Two stepper motors lie side by side at the root of a moving arm and turn two parallel shafts. This part carries them on the arm's carriage.

Datum: the carriage's top face is z 0; x 0 is midway between the shafts; y runs along them.

- Shaft axes at x ±21.25, z 22.
- Motors: 42.3 mm square, 22 mm pilot, four M3 threads on a 31 mm square, 0.28 kg and 0.42 N m each. They sit behind the part; screws enter from the front.
- From below, the carriage offers M4 screws at x ±28.5 and a 3 mm dowel at x 0, all in one line across the arm.
- The part rides at 600 mm/s, so mass counts.
- Quantity: 300 a year.

Shaft alignment decides this part, so it is milled from solid 6061 aluminium; a folded bracket would leave the shaft height to the bend. It is one plate, 86 × 44 × 8 mm, standing on its lower edge.

Two 22.1 mm bores take the motors' pilots and set both axes. The screws then only clamp, through eight 3.4 mm holes. The motors are 0.2 mm apart and 0.85 mm above the carriage, so a common plate is the natural form.

The 8 mm thickness comes from the foot: an M4 thread in the edge keeps 2 mm of metal on each side. The foot threads at x ±28.5 fall between the motors' screw holes, at 5.75 and 36.75, and clear of the bores. A single dowel hole at x 0 fixes the sideways position, and the flat foot keeps the plate upright. The plate can still swivel on the dowel by the play of the M4 screws in the carriage's 4.5 mm holes: 0.25 mm at 28.5 mm, or 0.5°. So it is held square to the carriage's side edge while they are tightened. It is black anodised.

CAD program (build123d, mm):

```python
"""Motor plate.

It is drawn where it lies in the machine: the brief's x 0 is at x -333 here, and its z 0 at z 432. The front face is y 0.
"""

from functools import cache
from build123d import *

UP = (0, 0, 1)
DOWN = (0, 0, -1)
RIGHT = (1, 0, 0)
REAR = (0, 1, 0)
SIDES = (-1, 1)
CUT = Mode.SUBTRACT


def grid(us, vs):
    return [(u, v) for u in us for v in vs]


def pair(middle, apart):
    return (middle - apart / 2, middle + apart / 2)


def square(u, v, apart):
    return grid(pair(u, apart), pair(v, apart))


UNF_LOW, UNF_HIGH = 6.35, 4.83  # 1/4-28 UNF and 10-32 UNF, not used in this part
UNC = 2.84  # 4-40 UNC, not used in this part
PITCH = {1.6: 0.35, 2: 0.4, 3: 0.5, 4: 0.7, 5: 0.8, 6: 1, 7: 0.75, 16: 1, UNF_LOW: 0.907, UNF_HIGH: 0.794, UNC: 0.635}
CLEAR = {1.6: 1.8, 2: 2.4, 3: 3.4, 4: 4.5, 5: 5.5, 6: 6.6}
DOWEL_FREE = 3.02
NEMA17_HOLES = 31
NEMA17_PILOT = 22
PLATE = 8
MODULE, PINION_TEETH = 0.5, 25  # a pinion on each shaft drives a toothed rod, which sets the shaft's place
ARM_Z = (432, 478)
ARM_LEFT = -376
ROOT_SCREW_XS = (-361.5, -304.5)
ROD_XS = (-345, -321)
ROD_FLAT = 3.5
MID_X = sum(ROD_XS) / 2
PITCH_R = MODULE * PINION_TEETH / 2
SHAFT_Z = 454
SHAFT_XS = [x + side * (ROD_FLAT - MODULE + PITCH_R) for x, side in zip(ROD_XS, SIDES)]
SHAFTS = grid(SHAFT_XS, [SHAFT_Z])


def at_y(y, spots):
    return [(u, y, v) for u, v in spots]


def at_z(z, spots):
    return [(u, v, z) for u, v in spots]


def seat(point, way=UP, across=None):
    """A place whose z looks along way."""
    return Location(Plane(origin=point, x_dir=across or (REAR if abs(way[0]) > 0.5 else RIGHT), z_dir=way))


def outline(*corners, mode=Mode.ADD):
    """A polygon in the sketch; a corner (u, v, r) is rounded."""
    with BuildSketch() as shape:
        Polygon(*[c[:2] for c in corners], align=None)
        for u, v, radius in (c for c in corners if len(c) == 3):
            fillet(shape.vertices().sort_by_distance((u, v, 0))[0], radius)
    face = shape.face()
    add(face if face.normal_at().Z > 0 else -face, mode=mode)


def block(xs, ys, zs, mode=Mode.ADD):
    with Locations((sum(xs) / 2, sum(ys) / 2, sum(zs) / 2)):
        Box(abs(xs[1] - xs[0]), abs(ys[1] - ys[0]), abs(zs[1] - zs[0]), mode=mode)


@cache
def turned(*profile):
    """A solid of revolution about z from its corners (radius, z)."""
    with BuildPart() as solid:
        with BuildSketch(Plane.XZ):
            outline(*profile)
        revolve(axis=Axis.Z)
    return solid.part


def stand(points, way, solid, mode=Mode.ADD):
    with Locations(*[seat(p, way) for p in points]):
        add(solid, mode=mode)


def hole(points, way, d, depth, lead=0, point=False):
    """Holes in the face that looks along way, with a lead-in chamfer and a drill's point if wanted."""
    mouth = [(d / 2 + lead, 0), (d / 2, -lead)] if lead else [(d / 2, 0)]
    stand(points, way, turned((0, 0), *mouth, (d / 2, -depth), (0, -depth - 0.3 * d * point)), CUT)


def tapped(points, way, m, depth):
    """Blind threads, with the tap drill two pitches deeper."""
    hole(points, way, m, depth)
    hole(points, way, round(m - PITCH[m], 1), depth + 2 * PITCH[m], point=True)


def plate_feet():
    tapped(at_z(ARM_Z[0], grid(ROOT_SCREW_XS, [PLATE / 2])), DOWN, 4, 7.2)
    hole([(MID_X, PLATE / 2, ARM_Z[0])], DOWN, DOWEL_FREE, 6, lead=0.3, point=True)


with BuildPart() as plate:
    block((ARM_LEFT, 2 * MID_X - ARM_LEFT), (0, PLATE), pair(SHAFT_Z, 2 * (SHAFT_Z - ARM_Z[0])))
    hole(at_y(PLATE, SHAFTS), REAR, NEMA17_PILOT + 0.1, PLATE, lead=0.3)  # NEMA 17
    hole(at_y(PLATE, [spot for x, z in SHAFTS for spot in square(x, z, NEMA17_HOLES)]), REAR, CLEAR[3], PLATE)
    plate_feet()

result = plate.part
```
